A wiring loom runs through the hollow shaft of a robot joint and twists there by up to 285° each way. Where it leaves the shaft it has to be anchored to the side that stands still, so that the twist stays inside.

Put the datum on the shaft's axis, level with the tops of two M2.5 threaded posts. The posts stand at x = 12.0, y = ±32.9 mm. The loom is Ø7, on the axis, and its cable tie goes round it 9 mm above the posts.

Just below the datum things turn: the end of a Ø18 tube at 0.6 mm, and a Ø26 encoder hub at 0.7 mm. Allow for a 20 N pull along the loom when a fitter handles the plugs. Three go in each arm, 3,000 a year.

The anchor must reach the middle of the shaft without closing it. A 6 mm wide strap runs from post to post beside the opening, and a tongue reaches in from it and turns up along the loom.

The tongue's face is 4 mm from the axis, 0.5 mm clear of the loom, so the tie draws the wires against it without a sharp bend. It stands 16 mm high. A head 9 mm wide fills its last 3 mm and stops the tie slipping off.

Strap and tongue are one piece of 1.5 mm 304 sheet, laser-cut and bent once, with a 1.5 mm inside radius. The underside is flat, because only 0.6 mm separates it from the turning tube.

A 20 N pull at mid-span gives 20 × 65.8 / 4 / 2.25 = 146 MPa in the strap, which stainless bears without a set.

The part in FreeCAD (millimetres):

```python
"""Tie bridge large."""

import math
import FreeCAD as App
import Part
from FreeCAD import Vector


class Sizes:
    """A named set of sizes."""

    def __init__(self, name, post_circle, bundle):
        self.name = name
        self.post_circle = post_circle
        self.bundle = bundle


CLEAR = {2.5: 2.9, 3: 3.4, 4: 4.5, 5: 5.5, 6: 6.6, 8: 9}
LARGE = Sizes(name="large", post_circle=70, bundle=7)
POST_ANGLES = (70, 290, 180)
SHEET = 1.5
TONGUE = 16


def polar(d, angle):
    return d / 2 * math.cos(math.radians(angle)), d / 2 * math.sin(math.radians(angle))


def pins(d, points, z0, z1):
    return [Part.makeCylinder(d / 2, abs(z1 - z0), Vector(x, y, min(z0, z1))) for x, y in points]


def post_points(c):
    return [polar(c.post_circle, a) for a in POST_ANGLES]


BRIDGE_W, TONGUE_W, TONGUE_HEAD = 6, 6, (9, 3)


def tongue_x(c):
    return c.bundle / 2 + 0.5


c = LARGE

x, y = post_points(c)[0]
face = tongue_x(c)

r = BRIDGE_W / 2
slot = Part.Wire([
    Part.LineSegment(Vector(x + r, -y, 0), Vector(x + r, y, 0)).toShape(),
    Part.Arc(Vector(x + r, y, 0), Vector(x, y + r, 0), Vector(x - r, y, 0)).toShape(),
    Part.LineSegment(Vector(x - r, y, 0), Vector(x - r, -y, 0)).toShape(),
    Part.Arc(Vector(x - r, -y, 0), Vector(x, -y - r, 0), Vector(x + r, -y, 0)).toShape(),
])
bridge = Part.Face(slot).extrude(Vector(0, 0, SHEET))


def side(px, pz):
    return Vector(px, -TONGUE_W / 2, pz)


# Both bend radii share one centre
bend = 2 * SHEET
bx, bz = face + bend, bend
k = math.sqrt(0.5)
profile = Part.Wire([
    Part.LineSegment(side(bx, 0), side(x, 0)).toShape(),
    Part.LineSegment(side(x, 0), side(x, SHEET)).toShape(),
    Part.LineSegment(side(x, SHEET), side(bx, SHEET)).toShape(),
    Part.Arc(side(bx, SHEET), side(bx - SHEET * k, bz - SHEET * k), side(face + SHEET, bz)).toShape(),
    Part.LineSegment(side(face + SHEET, bz), side(face + SHEET, TONGUE)).toShape(),
    Part.LineSegment(side(face + SHEET, TONGUE), side(face, TONGUE)).toShape(),
    Part.LineSegment(side(face, TONGUE), side(face, bz)).toShape(),
    Part.Arc(side(face, bz), side(bx - bend * k, bz - bend * k), side(bx, 0)).toShape(),
])
tongue = Part.Face(profile).extrude(Vector(0, TONGUE_W, 0))

head_w, head_h = TONGUE_HEAD
head = Part.makeBox(SHEET, head_w, head_h, Vector(face, -head_w / 2, TONGUE - head_h))

part = bridge.fuse(tongue).fuse(head)
for pin in pins(CLEAR[2.5], post_points(c)[:2], 0, SHEET):
    part = part.cut(pin)

result = part.removeSplitter()
Part.show(result)
```
